Boards to be soldered lie on a lift-off plate, 230 x 345 x 10 mm, and this part carries that plate on a robot's moving table. With the plate's centre as datum and y to the rear, the plate has 6 mm locating bushes at (0, -140) and (0, 100) for pins with shanks 10 mm long, and magnets 10 x 3 mm at (0, -60) and (0, 40) that need partners; the table below is 190 x 150 x 6 mm, centred at (-10, 60), with M4 threads on a 30 mm grid about its centre. It bears 8 kg, accelerates at 4 m/s², catches hot solder drops, and must let an operator get a finger under the plate's front edge; 240 a year.

The base has to be flat, light and indifferent to hot solder. Phenolic laminate 12 mm thick, milled on a router or mill, gives that and insulates the boards.

Six windows save moving mass. They leave a 24 mm spine under pins and magnets, and two cross bars where four M4 screws reach the grid at x = -70 and 50, y = 0 and 120. The heads sink 5 mm, below the plate.

The pin holes go through. The magnet seats are 3.1 mm deep, so the magnets sit just below the surface. A notch 78 x 22 mm in front admits fingers.

The front overhangs the table by 157 mm. There the section is 52 mm of rib: with 4 kg spread over it, the stress is 3.1 N m / 1,250 mm³ = 2.5 MPa. The sag is about 0.3 mm if the base works alone (at 9 GPa), less with the plate on it.

CAD program (CadQuery, mm):

```python
"""Fixture base. The notch in front lets a finger lift the fixture plate off."""

import cadquery as cq

CLEAR = {3: 3.4, 4: 4.5, 5: 5.5, 6: 6.6}
SINK = {3: 6.2, 4: 8.0, 5: 10.0}
TABLE_GRID = 30
FIXTURE = (230, 345)
FIXTURE_AT = (10, -60)
FIXTURE_BASE_T = 12
FINGER_NOTCH = 78, 22
FIXTURE_PINS = (-140, 100)
PIN_D = 6
FIXTURE_MAGNETS, MAGNET, GLUE_GAP = (-60, 40), (10, 3), 0.1


def pair(size):
    return -size, size


def grid(x, y):
    return [(i, j) for i in pair(x) for j in pair(y)]


def symmetric(half):
    """An outline from its right half."""
    return [*half, *[(-x, y) for x, y in reversed(half)]]


FIXTURE_BOLTS = [(x - FIXTURE_AT[0], y - FIXTURE_AT[1]) for x, y in grid(2 * TABLE_GRID, 2 * TABLE_GRID)]


x, y, thick = FIXTURE[0] / 2, FIXTURE[1] / 2, FIXTURE_BASE_T
base = (
    cq.Workplane("XY")
    .polyline(symmetric([(FINGER_NOTCH[0] / 2, FINGER_NOTCH[1] - y), (FINGER_NOTCH[0] / 2, -y), (x, -y), (x, y)]))
    .close()
    .extrude(thick)
)
base = base.edges("|Z").filter(lambda e: abs(e.Center().y) < y - 1).fillet(8)
base = base.edges("|Z").filter(lambda e: abs(e.Center().y) > y - 1).fillet(3)

for y0, y1 in ((-137, -14), (12, 108), (132, 159)):  # windows
    windows = (
        cq.Workplane("XY")
        .pushPoints([(side * (12 + 101) / 2, (y0 + y1) / 2) for side in (-1, 1)])
        .rect(101 - 12, y1 - y0)
        .extrude(thick)
        .edges("|Z").fillet(10)
    )
    base = base.cut(windows)

result = (
    base.faces(">Z").workplane(origin=(0, 0, thick))
    .pushPoints(FIXTURE_BOLTS)
    .cboreHole(CLEAR[4], SINK[4], 5)
    .faces(">Z").workplane(origin=(0, 0, thick))
    .pushPoints([(0, pin) for pin in FIXTURE_PINS])
    .hole(PIN_D)
    .faces(">Z").workplane(origin=(0, 0, thick))
    .pushPoints([(0, magnet) for magnet in FIXTURE_MAGNETS])
    .hole(MAGNET[0] + GLUE_GAP, MAGNET[1] + GLUE_GAP)
)
```
